- Closes the gear room under a slewing ring from below, so that grease stays in and dust stays out. It doesn't turn.
- Datum: the slewing axis, and the top face of the ledge that carries the pan.
- Ledge: 720 mm bore, twelve M8 threads on a 754 mm circle, the first at 15°. It lies in a bore of 790 mm.
- A tubular wall, 324 mm outside and 314 mm inside, stands on the pan round the axis. A rotary union passes through it.
- A drain boss of 40 mm diameter with an M22 thread hangs under the pan, 300 mm from the axis at 0°.
- Above, a bolt head circles at 345 mm radius, 10.5 mm over the ledge.
- Load: up to 120 mm of grease.
- 40 a year.

Only 10.5 mm lie between the ledge and the circling bolt head, so the pan is a flat disc without ribs or a raised rim. At 4 mm thick it leaves 6.5 mm of air.

That is stiff enough. Grease 120 mm deep presses with about 1.1 kPa. Taken as a strip that sticks out 198 mm from the ledge to the wall, the plate sees about 8 MPa. Mild steel S235 is ample and welds easily to wall and boss.

The outside is 786 mm, which drops into the 790 mm bore with 2 mm all round and covers 33 mm of the ledge for sealant. Twelve 9 mm holes take the M8 screws. The middle opening of 314 mm is flush with the inside of the wall. The drain hole is 18 mm, smaller than the boss's thread, and lies midway between two screws. One laser cut makes everything.

The model, in CadQuery:

```python
"""Grease pan. It is bedded on its ledge in sealant once the base is machined."""

import cadquery as cq

PAN_D = 786
PAN_T = 4
PAN_BOLTS = (754, 12)
PAN_DRAIN = (300, 0)
PAN_WALL_D = 324
PAN_WALL_T = 5
OUTLET_D = 18
CLEAR = {8: 9, 10: 11, 12: 13.5, 16: 17.5, 20: 22, 24: 26}  # ISO 273 clearance holes


def circle_of(diameter, count):
    return cq.Workplane("XY").polarArray(diameter / 2, 180 / count, 360, count)


def make_ring(outside, bore, length):
    return cq.Workplane("XY").circle(outside / 2).circle(bore / 2).extrude(length)


bolts = circle_of(*PAN_BOLTS).circle(CLEAR[8] / 2).extrude(PAN_T)
drain = cq.Workplane("XY").center(*PAN_DRAIN).circle(OUTLET_D / 2).extrude(PAN_T)

pan = make_ring(PAN_D, PAN_WALL_D - 2 * PAN_WALL_T, PAN_T).cut(bolts).cut(drain)

result = pan
```
